A hoist's reducer and motor hang in this sleeve, which rocks by one degree so that the load can be weighed. Measure everything from the face where the reaction arm seats, back toward the drum.

- Arm: bore 120, six 5.5 holes on a 130 circle, and a 4 mm dowel midway between two of them.
- Bearing 61826, 130 bore, from 13 to 31 mm, held both ways. Shoulders stay under 141 across.
- Reducer: body 115 across, front face at 93, pilot 88, six M6 threads on a 102 circle. Its 80 mm output flange passes through to the drum.
- The drum turns round the sleeve from 45 mm on, with a bore of 138; its web stands at 107.

The torque is 157 N m rated and 500 at peak, with about 1.1 and 4.2 kN on the bearing. 600 a year.

The sleeve has to fit between a 115 mm reducer and a 138 mm drum bore. A bore of 117 and an outside of 126 leave a 4.5 mm wall and 6 mm to the turning drum. At 500 N m the shear in that wall is about 5 MPa, so plain C45 is ample and stiffness comes with it.

Under the bearing the sleeve grows to 130. A 139 mm shoulder holds the inner ring on one side and a snap ring in a 127.2 x 2.65 groove on the other. At the drum's end a 12 mm web takes the reducer's 88 mm pilot. Its six screw heads are sunk 6.5 mm, because the drum's web passes only 2 mm away. The arm's end has a 119.95 mm pilot, six M5 threads and a reamed dowel hole.

Bearing seat and reducer pilot are turned in one chucking, so that drum and bearing share an axis.

CAD program (build123d, mm):

```python
"""Drive sleeve.

The arm seats on z = 0, and the drum lies toward -z. SEAT_X, REDUCER_X, SLEEVE_LEFT and ARM_X count toward the arm,
from a plane 70 mm on the drum's side of that face.
"""

import math
from build123d import *

PITCH = {2: 0.4, 3: 0.5, 4: 0.7, 5: 0.8, 6: 1, 8: 1.25, 10: 1.5, 12: 1.75, 16: 2}
TAP_DRILL = {2: 1.6, 3: 2.5, 4: 3.3, 5: 4.2, 6: 5, 8: 6.8, 12: 10.2, 16: 14}
CLEAR = {2: 2.4, 3: 3.4, 4: 4.5, 5: 5.5, 6: 6.6, 8: 9, 10: 11}
TIGHT = 0.02  # how far a dowel's hole is reamed under
SNAP_SHAFT = 127.2
SNAP_SLOT = 2.65
MAIN_BEARING = (130, 165, 18)
SEAT_X = 39
REDUCER_X = -23
REDUCER_PILOT = 88
REDUCER_PCD = 102
SLEEVE_LEFT, SLEEVE_D, SLEEVE_BORE, SLEEVE_SHOULDER, ARM_PILOT = -35, 126, 117, 139, 120
ARM_X = 70
ARM_PCD = 130


def at(origin, z_dir=(0, 0, 1), x_dir=None):
    return Plane(origin, x_dir=x_dir, z_dir=z_dir).location


def circle(pcd, count, start=0):
    return [(pcd / 2 * math.cos(a), pcd / 2 * math.sin(a)) for a in (math.radians(start + 360 * k / count) for k in range(count))]


def chamfered(profile):
    """A turned profile of (diameter, z); a third number chamfers that corner."""
    out = []
    for before, corner, after in zip([profile[-1], *profile], profile, [*profile[1:], profile[0]]):
        for other in (before, after) if len(corner) > 2 else ():
            part = corner[2] / math.hypot((other[0] - corner[0]) / 2, other[1] - corner[1])
            out.append((corner[0] + (other[0] - corner[0]) * part, corner[1] + (other[1] - corner[1]) * part))
        out += [corner] * (len(corner) == 2)
    return out


def half_section(profile):
    return Face(Wire.make_polygon([(d / 2, 0, z) for d, z in chamfered(profile)]))


def tap_depth(d, depth):
    return depth + 2.5 * PITCH[d]


def reamed(d, depth):
    """A blind dowel hole down from z = 0, and the drill's hole under it."""
    pilot, deep = d - 0.2, depth + 1.5
    return Solid.revolve(half_section([(0, 0), (d - TIGHT, 0), (d - TIGHT, -depth), (pilot, -depth), (pilot, -deep), (0, -deep - 0.3 * pilot)]), 360, Axis.Z)


def tapped(d, depth):
    """A blind thread down from z = 0, and the tap drill's hole under it."""
    core, deep = TAP_DRILL[d], tap_depth(d, depth)
    return Solid.revolve(half_section([(0, 0), (d, 0), (d, -depth), (core, -depth), (core, -deep), (0, -deep - 0.3 * core)]), 360, Axis.Z)


BEARING_END = SEAT_X + MAIN_BEARING[2]
CLIP_X = SEAT_X - SNAP_SLOT
SLEEVE_OUTSIDE = [(REDUCER_PILOT, SLEEVE_LEFT - ARM_X), (SLEEVE_D, SLEEVE_LEFT - ARM_X, 1), (SLEEVE_D, CLIP_X - 9 - ARM_X), (MAIN_BEARING[0], CLIP_X - 5 - ARM_X), (MAIN_BEARING[0], BEARING_END - ARM_X),
                  (SLEEVE_SHOULDER, BEARING_END - ARM_X), (SLEEVE_SHOULDER, 0, 0.5), (ARM_PILOT - 0.05, 0), (ARM_PILOT - 0.05, 3, 0.4), (SLEEVE_BORE, 3)]
SLEEVE_INSIDE = [(ARM_PILOT - 0.05, 3), (SLEEVE_BORE, 3, 0.4), (SLEEVE_BORE, REDUCER_X - ARM_X), (REDUCER_PILOT, REDUCER_X - ARM_X, 0.5), (REDUCER_PILOT, SLEEVE_LEFT - ARM_X)]
REDUCER_SCREWS = circle(REDUCER_PCD, 6, 30)
ARM_SCREWS = circle(ARM_PCD, 6)
ARM_DOWEL, REDUCER_SINK = circle(ARM_PCD, 1, 90), 6.5

left = SLEEVE_LEFT - ARM_X
with BuildPart() as sleeve:
    revolve(half_section(SLEEVE_OUTSIDE[:-1] + SLEEVE_INSIDE[1:-1]), Axis.Z)  # k6 for the 61826 bearing, H7 for the reducer's pilot
    with BuildSketch(Plane.XY.offset(CLIP_X - ARM_X)):
        Circle(SLEEVE_SHOULDER / 2)
        Circle(SNAP_SHAFT / 2, mode=Mode.SUBTRACT)
    extrude(amount=SNAP_SLOT, mode=Mode.SUBTRACT)
    with Locations(*[at((*p, left), (0, 0, -1)) for p in REDUCER_SCREWS]):
        CounterBoreHole(CLEAR[6] / 2, 5.5, REDUCER_SINK, REDUCER_X - SLEEVE_LEFT)
    with Locations(*ARM_SCREWS):
        add(tapped(5, 8), mode=Mode.SUBTRACT)
    with Locations(*ARM_DOWEL):
        add(reamed(4, 9), mode=Mode.SUBTRACT)

result = sleeve.part
```
